Between the head and body of a toy robot runs a ring that hides the infrared parts and lets their light through. Datum: the deck it stands on, z up from there, on the head's vertical axis, in mm.
- Deck: flat, outer radius 25.6, cut away at the rear for 13.35 to either side of the middle. In that gap the lip of a battery door lies 0.25 below the ring.
- Head cover: its rim presses down at z 3.7, from 25.6 to 27.0 radius, and must be centred by the ring.
- Front: a bridge on the deck, 9.9 to either side of the middle at the top and slightly wider below, fills that part of the circle.
- Inside: receivers and lamps reach 23.3 radius; a board lies above z 6.7.
- Light: 940 nm, in from 45 degrees to either side of straight ahead, and out to the sides and rear. The parts behind should not be seen.
- Load: the clamping of the head's screws, and drops of 0.85 m.
- Quantity: 200,000 a year.

Light at 940 nm must pass while the eye sees a dark ring. Polycarbonate tinted for infrared does that, and it is tough enough to be clamped and dropped. It is injection moulded.

The outside is a cone from 25.6 mm radius at the deck to 26.9 mm under the head cover, so it joins both neighbours and lifts upward out of its cavity. The inner radius is 24 mm at the deck, 0.7 mm clear of the receivers.

The cover's rim rests on a shoulder at z 3.7. Above it a spigot of 25.35 mm radius rises 1.2 mm and fits into the cover with 0.15 to 0.25 mm to spare. Its upper edge is tapered to lead the cover on. The spigot centres the cover only if the ring itself stays in place, and on the flat deck it can slide more than 1 mm fore and aft along the bridge's straight sides. As drawn, the cover is therefore not yet centred. Before the ring is made, the deck must get four stops inside it, 0.8 mm high and reaching out to 23.9 mm radius: one on each side of the bridge and one on each side of the rear gap. The ring's foot, at 24 mm, will fit round them with 0.1 mm to spare, so it can then shift by little more than that.

The ring is open at the front, with 0.1 mm to the bridge on each side. The bridge therefore keeps it from turning, and the cover holds it down without a fastening of its own. Over the deck's rear gap a blow can bend it by 0.25 mm, until it meets the door's lip; that strains it by about 2%, which polycarbonate takes.

The part in build123d (millimetres):

```python
"""Neck band. Dark, but clear to infrared. The brief's z 0, the deck's top, is at BAND_Z = 49.8 here; the front is toward -Y."""

from functools import cache
from math import radians, tan
from build123d import *

RIB = 1.2
DRAFT = 0.6
RIM_Z = 53.5
DECK_Z = 48.6  # underside of the deck, which is RIB thick
BAND_Z = DECK_Z + RIB
BAND_TOP_R, BAND_FOOT_R, BAND_INNER_R = 26.9, 25.6, 24  # the foot is to fit round four stops that the deck has yet to get, out to 23.9
SPIGOT_R, SPIGOT_INNER_R, SPIGOT_Z = 25.35, 24.3, 54.7
BRIDGE_X = 9.9


def slope(angle):
    return tan(radians(angle))


def prism(corners, y0, y1, draft=DRAFT):
    """A convex outline (x, z) at y0 that widens by its draft toward y1."""
    start = Wire.make_polygon([(x, y0, z) for x, z in corners])
    end = (start.offset_2d(abs(y1 - y0) * slope(draft), Kind.INTERSECTION) if draft else start).moved(Pos(Y=y1 - y0))
    return Solid.make_loft([start, end], ruled=True)


@cache
def collar():
    """The full ring that neck band and sensor bridge share."""
    with BuildPart() as ring:
        with BuildSketch(Plane.YZ):
            Polygon((BAND_INNER_R, BAND_Z), (BAND_FOOT_R, BAND_Z), (BAND_TOP_R - 0.02, RIM_Z - 0.5), (BAND_TOP_R, RIM_Z), (SPIGOT_R, RIM_Z), (SPIGOT_R, SPIGOT_Z - 0.3), (SPIGOT_R - 0.2, SPIGOT_Z), (SPIGOT_INNER_R, SPIGOT_Z), align=None)
        revolve(axis=Axis.Z)
    return ring.part


def bridge_room(play=0.0):
    """The bridge's width across the front of the collar."""
    x, lean = BRIDGE_X + play, 5 * slope(1)
    return prism([(-x - lean, BAND_Z - 1), (x + lean, BAND_Z - 1), (x, SPIGOT_Z + 1), (-x, SPIGOT_Z + 1)], -15, -30, 0)


with BuildPart() as band:
    add(collar())
    add(bridge_room(0.1), mode=Mode.SUBTRACT)

result = band.part
```
